- Gives a school a place to write a name or set number on a model car.
- Goes on the ABS deck beside the battery bay. From the bay's edge to where the deck starts to round off, the flat is about 16.7 mm wide over the middle 26 mm of its length. It narrows towards both ends, and the deck's edge has a 2.4 mm radius.
- Handled daily, wiped clean, left in the sun.
- One per car: 20,000 a year.

Handwriting needs length more than height, so the label is 32 by 12 mm. It is self-adhesive PET film, which survives wiping where paper would not, die cut from the roll and left blank.

The corners have a 1.5 mm radius, so fingers find no sharp point to lift. At 40 mm the label's two outer corners would run onto the deck's rounded edge and overrun the flat by up to 1.8 mm. PET film 0.2 mm thick is too springy to stay down on a 2.4 mm radius: the bend strains its faces by about 4%, most of which is elastic, so the film keeps pulling at its adhesive however well it is rubbed down. Those corners would peel, so the label is 32 mm long. Centred along the full-width part of the deck and laid close to the bay's edge, it lies wholly on the flat, with about 1 mm to spare.

CAD program (CadQuery, mm):

```python
"""Bay label."""

import cadquery as cq

LABEL_T, LABEL_R = 0.2, 1.5
BAY_LABEL = (32, 12)  # short enough to stay off the deck's rounded edge

result = (
    cq.Workplane("XY")
    .rect(*BAY_LABEL)
    .extrude(LABEL_T)
    .edges("|Z")
    .fillet(LABEL_R)
)
```
